Welding wire comes off a spool and has to enter its conduit without a kink. This part holds the conduit's end fitting beside the spool. Take x from the spool's axis in the direction in which the wire leaves, y across it, and heights from the part's own front face.

- It is clamped flat between a post behind and a guard disc of radius 168 in front, by four M6 screws on a 76 mm circle. The first lies 3° from x toward +y, the others at 90° steps.
- The spool's middle plane is at height 68. A full coil has a radius of 98, and the wire leaves on the -y side.
- Fitting: M12 shank, 26 mm collar, a nut 17 across flats, its axis along x. It must stand outside the guard disc.
- Allow 100 N along x from the conduit.
- Spatter and dust; 400 a year.

One flat plate with one upturned tab does the whole job, so I cut it by laser from 5 mm mild steel, fold it once and paint it. A welded bracket would need a jig to set the eye.

A round end of radius 50 carries the four 6.6 holes. From there the plate runs out to a fold whose tab has its outer face at x = 227, well clear of the 168 disc. The 12.4 hole for the fitting sits at height 68, level with the spool's middle, and at y = -105, just outside a full coil, so the wire runs in almost straight.

The plate has a slot of 58 x 9, and the tab one of 50 x 8. Across the plate's slot 36 of width is left. There 100 N at a lever of 70 bends it at about 47 MPa, a fifth of yield.

The model, in FreeCAD:

```python
"""Guide arm. Its origin is on the spool's axis, and its x points the way that the wire leaves.
z = 0 is its back face, on the post; the brief's heights start at the front face, z = 5."""

import math
import FreeCAD as App
import Part
from FreeCAD import Vector

CLEAR = {3: 3.4, 4: 4.5, 5: 5.5, 6: 6.6, 8: 9, 10: 11, 12: 13.5, 16: 18}
POST_Y = -134
SPOOL_WIDTH = 100
SPOOL_Y = -165
POST_SHEET = 8
GUIDE_SHEET = 5
HUB_PCD = 76
GUIDE_ANGLE, GUIDE_REACH, GUIDE_FROM, GUIDE_TO, GUIDE_TAB, GUIDE_WIRE = 42, 217, -136, -42, 100, -105
Z = Vector(0, 0, 1)


def polar(r, degrees):
    return r * math.cos(math.radians(degrees)), r * math.sin(math.radians(degrees))


def rounded(corners):
    """Corners (u, v) or (u, v, radius), anticlockwise, as the circles that the outline wraps."""
    points, circles = [Vector(c[0], c[1], 0) for c in corners], []
    for k, corner in enumerate(corners):
        a, b = (points[k] - points[k - 1]).normalize(), (points[(k + 1) % len(points)] - points[k]).normalize()
        r = math.copysign(corner[2] if len(corner) > 2 else 0, a.cross(b).z)
        centre = points[k] + Z.cross(a + b) * (r / (1 + a.dot(b)))
        circles.append((centre.x, centre.y, r))
    return circles


def outline(circles):
    """The face whose edge wraps circles (u, v, radius) anticlockwise; a negative radius is a hollow."""
    circles = [(Vector(u, v, 0), r) for u, v, r in circles]
    sides = []
    for (a, ra), (b, rb) in zip(circles, circles[1:] + circles[:1]):
        along, lean = (b - a).normalize(), (ra - rb) / (b - a).Length
        sides.append(along * lean + along.cross(Z) * math.sqrt(1 - lean ** 2))
    edges = []
    for k, (centre, r) in enumerate(circles):
        before, after, (following, r_next) = sides[k - 1], sides[k], circles[(k + 1) % len(circles)]
        if r:
            sweep = math.degrees(math.atan2(before.cross(after).z, before.dot(after))) % math.copysign(360, r)
            middle = App.Rotation(Z, sweep / 2).multVec(before)
            edges.append(Part.Arc(centre + before * r, centre + middle * r, centre + after * r).toShape())
        edges.append(Part.makeLine(centre + after * r, following + after * r_next))
    return Part.Face(Part.Wire(edges))


def plate(circles, thickness, holes=(), slots=(), placement=App.Placement()):
    """A blank on a plane: its outline, round holes (u, v, d) and slots (u, v, length, width, angle)."""
    up = Z * thickness
    blank = outline(circles).extrude(up)
    for u, v, d in holes:
        blank = blank.cut(Part.makeCylinder(d / 2, thickness, Vector(u, v, 0)))
    for u, v, length, width, angle in slots:
        du, dv = polar((length - width) / 2, angle)
        ends = [(u - du, v - dv, width / 2), (u + du, v + dv, width / 2)]
        blank = blank.cut(outline(ends).extrude(up))
    return blank.transformed(placement.toMatrix())


def fold(start, end, angle, thickness, radius):
    """Bends the edge from start to end, with the sheet on its right, up off the plane. Gives the bend and the placement of the flange: x along the edge, y away from it."""
    a, b = Vector(*start, 0), Vector(*end, 0)
    along, up = (b - a).normalize(), Z * thickness
    centre = a + Z * (thickness + radius)
    bend = Part.Face(Part.makePolygon([a, b, b + up, a + up, a])).revolve(centre, along, angle)
    turned = App.Rotation(along, angle).multVec(Z)
    rotation = App.Rotation(along, turned.cross(along), turned)
    return bend, App.Placement(centre - turned * (thickness + radius), rotation)


GAS_THREAD = 12


def hub_holes(turn=0):
    return [(*polar(HUB_PCD / 2, 45 + 90 * k - turn), CLEAR[6]) for k in range(4)]


GUIDE_Y = POST_Y - POST_SHEET
GUIDE_EYE = GUIDE_Y - 2 * GUIDE_SHEET - (SPOOL_Y - SPOOL_WIDTH / 2)

t = GUIDE_SHEET
arm = plate([(0, 0, 50), (110, -125, -30), (GUIDE_REACH - 16, GUIDE_FROM, 0), (GUIDE_REACH, GUIDE_FROM, 0), (GUIDE_REACH, GUIDE_TO, 0), (GUIDE_REACH - 16, GUIDE_TO, 0)], t,
            hub_holes(GUIDE_ANGLE), [(GUIDE_REACH - 34, -86, 58, 9, 90)])
width = GUIDE_TO - GUIDE_FROM
bend, placement = fold((GUIDE_REACH, GUIDE_TO), (GUIDE_REACH, GUIDE_FROM), 90, t, t)
flange = plate(rounded([(0, 0), (width, 0), (width, GUIDE_TAB, 5), (24, GUIDE_TAB, 5), (0, 20)]), t,
               [(GUIDE_TO - GUIDE_WIRE, GUIDE_EYE, GAS_THREAD + 0.4)], [(58, GUIDE_TAB - 14, 50, 8, 0)], placement)

result = arm.fuse(bend).fuse(flange).removeSplitter()
Part.show(result)
```
